The turbine exhaust of a cargo drone runs aft inside the tail and then has to leave downward. This piece is the downward leg.

- Joins a level stainless pipe, 230 mm outside and 1 mm thick, by welding. The two axes cross at a right angle; that crossing is the datum. It lies 610 mm behind the engine's nozzle, to which the level pipe is screwed.
- The belly's outer face is 151 mm below the datum and rises 1 in 10 toward the tail. Gas must leave below it all round the pipe.
- This flat part of the belly ends 150 mm ahead of the datum. There the next skin, also a resin laminate, hangs 196 mm below the datum.
- An aluminium frame stands across the tail, with its front face 128 mm behind the datum. Its window reaches from 70 mm below the datum to 100 mm above.
- The belly opening is 270 mm across, centred on the outlet, and the pipe will be wrapped 10 mm thick. Some air must remain round the wrap.
- Gas at about 600 °C; the belly is a resin laminate.
- Two a year, without bending tools for pipe of this size.

A bent elbow at 230 mm needs tooling that two pieces a year can't carry. I saw the same 230 × 1 mm tube at 45° and weld it to a matching mitre on the level pipe. The bore runs through without a step, and one weld seam makes the corner.

Stainless 304 stands 600 °C and welds to the neighbour without a change of alloy.

The length is 210 mm from the crossing of the axes to the square-cut foot. The flat belly slopes, so its lowest point is its front end: 151 + 15 = 166 mm down. A foot at 167 mm would just clear it.

It would not clear the next skin, which hangs 29 mm lower still, just ahead of the pipe. At 210 mm the foot lies 14 mm below that skin. The wrap must be wound down to the foot as well.

With its wrap the pipe is 250 mm across, which leaves 10 mm of air all round if it stands in the middle of the opening while it is cold. The piece weighs 1.2 kg.

The frame behind is closer: 128 − 125 = 3 mm. At 600 °C the steel grows about 1.07%, which moves the outlet 6.5 mm aft and adds 1.2 mm to its radius, so the wrap would press on the frame. This piece can't cure that, because the level pipe sets where it stands. I ask the designer of the level pipe to make it 12 mm shorter, and the designer of the belly to cut the front edge of the opening 8 mm farther forward. That leaves 6 mm of air at the front when cold, and 7 mm at the frame when hot. Only 7 mm of the flat belly then remains ahead of the opening, so I ask for extra plies there.

This piece keeps its shape either way, but the corner must not be welded until both changes are settled. The model below shows this piece alone.

The part in build123d (millimetres):

```python
"""Exhaust outlet. The origin is the centre of the foot, with z up and x aft; the axes cross at z = 210."""

from build123d import *

EXHAUST_Z = 1010
EXHAUST_D = 230
EXHAUST_WALL = 1
EXHAUST_FOOT = 800      # 14 below the lower edge of the skin ahead


def tube(d, wall, length):
    with BuildPart() as pipe:
        with BuildSketch():
            Circle(d / 2)
            Circle(d / 2 - wall, mode=Mode.SUBTRACT)
        extrude(amount=length)
    return pipe.part


length = EXHAUST_Z - EXHAUST_FOOT
d = EXHAUST_D
wall = EXHAUST_WALL

with BuildPart() as pipe:
    add(tube(d, wall, length + d))
    split(bisect_by=Plane((0, 0, length), z_dir=(-1, 0, 1)), keep=Keep.BOTTOM)

result = pipe.part
```
